- A fixed, sealed can between the two halves of a magnetic coupling. The motor side is dry; sea water at 1.5 MPa surrounds the rest. The magnets turn at 3,300 rpm.
- Datum: outer face of the motor plate; positive toward the propeller.
- Clamping: the can is held in a 27 mm seat between the plate and a nut's shoulder at 3.4. The nut's 20 mm seal bore runs from 3.4 to 10; O-ring 17.5 x 1.5.
- Keying: a 1.5 mm pin stands 2.3 out of the plate at radius 11.5. The housing has a 1.7 mm notch at 1.7, 120 degrees from it. Torque 0.067 N m.
- Inside: magnets 14.4 mm across from 15.5 to 24.5; a 683 bearing (3 x 7 x 3) from 26 to 29.
- Outside: the wet magnets leave a 17.6 mm bore from 14.5 to 25.5. The hub's bushes are 18 mm from 11 to 14.5, and 6 mm between 31.6 and 40.4. They bring 12 N of thrust either way; an M3 screw retains the hub.
- 180 a year.

Between the magnets there is 1.6 mm for wall and two running gaps. I give the wall 0.8 mm and each gap 0.4 mm. The stress is only 1.5 x 8.4 / 0.8 = 16 MPa.

The wall must be non-magnetic, stand sea water and conduct poorly, since the turning field drives eddy currents in it. Titanium grade 2 does all three; aluminium would conduct over ten times better. The cup is turned from bar.

One piece also carries the hub's bearings. The neck is 17.84 mm and the stub 5.84 mm across, each with 0.16 mm of play in its bush. That takes 0.08 mm of the outer gap. The can's end face at 31.5 and a washer on the stub's end at 40.5 take thrust both ways.

The dry bearing sits in a 7 mm pocket in the tip. The stub's blind M3 hole stops 3.3 mm short of the dry side. Both pin holes are in the flange, inside the seal.

CAD program (OpenSCAD, mm):

```openscad
/* Cup. z runs toward the propeller; the brief's datum, the outer face of the motor plate, is at z = 16. */

$fn = 96;
eps = 0.01;

EDGE = 0.5;
POD_MOUTH = 19;
CUP_SEAL_D = 20;
CUP_LAND = 24.6;
PLATE_SEAT = 27;
MOTOR_FACE = 13;
PLATE_T = 3;

// pins key the plate to the cup and the cup to the pod, inside the seals
KEY_D = 1.5;
KEY_L = 4;
KEY_PLAY = 0.2;
KEY_AT = [11.5, 120];
KEY_Z = 17.7;
KEY_TIP = 14.3;

CUP_START = MOTOR_FACE + PLATE_T;
CUP_SHOULDER = POD_MOUTH + 0.4;
CUP_END = 47.5;
STUB_END = 56.5;
CUP_D = 16.8;
CUP_BORE = 15.2;
CUP_FLOOR = 42;
STUB_D = 6;

// the hub runs on the cup's neck and on its stub, one at each end of the magnets
NECK_D = 18;
NECK_END = 30.5;

CUP_GROOVE = [17.7, 21.4, 2];  // O-ring 17.5 x 1.5
SLIDE = 0.05;  // play of a sliding fit, off the shaft
STUB_PLAY = 0.16;  // at neck and stub: it takes 0.08 of the gap round the cup
BEARING_D = 7;
BEARING_W = 3;
BOND = 0.05;
TAIL_END = 26;

function polar(r, angle) = [r * cos(angle), r * sin(angle)];

// An outside groove.
module groove(root, start, width) {
    rotate_extrude()
        translate([root / 2, start])
            square([5, width]);
}

NOTCH_W = KEY_D + KEY_PLAY;
CUP_FLANGE_R = (PLATE_SEAT - SLIDE) / 2;
CUP_LAND_R = CUP_SEAL_D / 2 - SLIDE;
NECK_R = (NECK_D - STUB_PLAY) / 2;
STUB_R = (STUB_D - STUB_PLAY) / 2;

// profiles (radius, z): the outside rises, the inside comes back down
CUP_OUTSIDE = [
    [CUP_FLANGE_R - 0.3, CUP_START],
    [CUP_FLANGE_R, CUP_START + 0.6],
    [CUP_FLANGE_R, CUP_SHOULDER],
    [CUP_LAND_R, CUP_SHOULDER],
    [CUP_LAND_R, CUP_LAND],
    [NECK_R, TAIL_END],
    [NECK_R, NECK_END - EDGE],
    [CUP_D / 2, NECK_END],
    [CUP_D / 2, CUP_END - 1],
    [CUP_D / 2 - 1, CUP_END],
    [STUB_R, CUP_END],
    [STUB_R, STUB_END - 0.3],
    [STUB_R - 0.3, STUB_END],
    [0, STUB_END]
];
CUP_INSIDE = [
    [0, CUP_FLOOR],
    [CUP_BORE / 2, CUP_FLOOR],
    [CUP_BORE / 2, CUP_START + EDGE],
    [CUP_BORE / 2 + EDGE, CUP_START]
];
STUB_THREAD = 6.2;
STUB_DRILL = 7.5;

module cup() {
    difference() {
        rotate_extrude()
            polygon(concat(CUP_OUTSIDE, CUP_INSIDE));

        groove(CUP_GROOVE[0], CUP_GROOVE[1], CUP_GROOVE[2]);

        // bearing seat and the relief behind it
        translate([0, 0, CUP_FLOOR - eps])
            cylinder(d = BEARING_D, h = BEARING_W + eps);
        translate([0, 0, CUP_FLOOR - eps])
            cylinder(d = BEARING_D - 0.4, h = BEARING_W + 0.7 + eps);

        // threaded hole in the stub
        translate([0, 0, STUB_END - STUB_THREAD])
            cylinder(d = 3, h = STUB_THREAD + eps);
        translate([0, 0, STUB_END - STUB_DRILL])
            cylinder(d = 2.5, h = STUB_DRILL + eps);

        // key to the plate
        translate(concat(polar(KEY_AT[0], KEY_AT[1]), [CUP_START - eps]))
            cylinder(d = NOTCH_W, h = CUP_SHOULDER - CUP_START + 2 * eps);

        // key to the pod
        translate([KEY_TIP - KEY_L, 0, KEY_Z])
            rotate([0, 90, 0])
                cylinder(d = KEY_D + BOND, h = KEY_L);
    }
}

cup();
```
